One phase of a motor's supply has to get from the cable plug to a circuit board inside, with no loose wire. Datum: the pin's axis where it crosses the outside face of the housing.

- Plug contact: 1.1 mm diameter, reaching 4.8 mm above the face.
- Plastic socket: moulded round the pin from 1 mm above the face to 3.2 mm below.
- Circuit board: upright, its near side 2 mm behind the pin's axis, 1.6 mm thick. Its 1.3 mm hole is 10.1 mm below the face, and the pin is soldered there.
- The pin enters through an opening that ends 5.3 mm behind the axis.
- Current: 4.5 A continuous, 14.5 A peak.
- Surroundings reach about 100 °C; resin covers the inner end.
- 20,000 a year.

Plug and board are square to each other, so one bent wire can be contact, conductor and solder tail, with no joint between. I cut it from 1.1 mm C260 brass, which bends well and is stiff enough for a contact, and silver-plate it.

The wire drops 10.1 mm below the face and turns back at a 1.7 mm centreline radius. The bend is over 1.7 mm behind the axis, so the wire is straight by the time it reaches the board at 2 mm. The tail ends at 4.5 mm: 0.9 mm through the board for solder, and 0.8 mm inside the edge of the opening.

The developed length is about 18.7 mm. That is 1.2 mΩ, so 4.5 A makes only 25 mW of heat. Both ends have a 0.2 mm chamfer to lead them into the plug and the board.

The part in CadQuery (millimetres):

```python
"""Middle power pin."""

import cadquery as cq

PAD_Y = 41
POWER_PIN_D = 1.1
POWER_TIP = 4.8
MIDDLE_TAIL_Y = 30.9
TAIL_R = 1.7
TAIL_L = 4.5
tail_y = MIDDLE_TAIL_Y

drop = tail_y - PAD_Y
path = (
    cq.Workplane("YZ")
    .moveTo(0, POWER_TIP)
    .lineTo(0, drop + TAIL_R)
    .tangentArcPoint((-TAIL_R, drop), relative=False)
    .lineTo(-TAIL_L, drop)
)
pin = (
    cq.Workplane("XY", origin=(0, 0, POWER_TIP))
    .circle(POWER_PIN_D / 2)
    .sweep(path)
    .faces("%PLANE")
    .edges()
    .chamfer(0.2)
)

result = pin
```
